On the nose of a laser instrument, a disc is turned by hand to open or block two beams. This part is the disc's bearing, set into the front cap. Depths are from the cap's front face, positions from the disc's axis.

- Cap: a recess 29 mm wide and 1 mm deep; at its centre a 6.8 mm hole down to 4.8 mm, then a 4.5 mm hole.
- Disc: anodised aluminium, its rear face 1.1 mm in front of the cap. Its 3.96 mm stem passes through and is clipped behind. The disc must not rub.
- Beams: 7 mm either side of the axis, up to 6.1 mm wide.
- Click: a 3 mm steel ball, 11 mm out and 45° below the outgoing beam's side, is pushed forward with 6 N from a 3.1 mm hole in the cap. Its centre lies level with the cap's face and needs support sideways.
- Runs dry, in dust, wiped with alcohol.
- 200 a year.

The seat has two jobs: to keep the stem straight and to hold the ball while the disc turns over it. Brass runs dry against anodised aluminium and is easily turned, with the off-centre holes drilled afterwards.

The plate is 1.8 mm thick and stands 0.8 mm out of its recess, leaving 0.3 mm to the disc. It surrounds the ball's widest circle, which the cap's own hole, starting 1 mm lower, cannot do.

The ball pushes off-centre and tilts the disc. In 1.8 mm of bore, 0.04 mm of play would let the disc lean 0.04 / 1.8 x 14.4 = 0.32 mm at the seat's edge, and it would rub. A hub 3.5 mm long behind the plate makes the bore 5.3 mm long and cuts that to 0.11 mm.

The hub is 6.5 mm across, so it stays just clear of the two 7 mm beam openings. The rim is 28.9 mm, which leaves a thin gap for glue in the cap.

The model, in CadQuery:

```python
"""Shutter seat.

z = 0 is the floor of the cap's recess, 1 mm behind the cap's front face.
z points forward, x down and y toward the outgoing beam.
"""

from math import radians, sin
import cadquery as cq

BEAM_Y = 7
STEM_D = 4
SEAT_D = 29
SEAT_T = 1.8
SEAT_HUB = (6.5, 3.5)
PORT_D = 7
DETENT_R = 11
DETENT_D = 3.1
DETENT_OFF = DETENT_R * sin(radians(45))
BOND = 0.1

seat = cq.Workplane("XY").circle((SEAT_D - BOND) / 2).extrude(SEAT_T)
hub = cq.Workplane("XY").circle(SEAT_HUB[0] / 2).extrude(-SEAT_HUB[1])

result = (
    seat.union(hub)
    .faces(">Z")
    .workplane(origin=(0, 0, 0))
    .hole(STEM_D)
    .pushPoints([(0, -BEAM_Y), (0, BEAM_Y)])
    .hole(PORT_D)
    .pushPoints([(DETENT_OFF, DETENT_OFF)])
    .hole(DETENT_D)
)
```
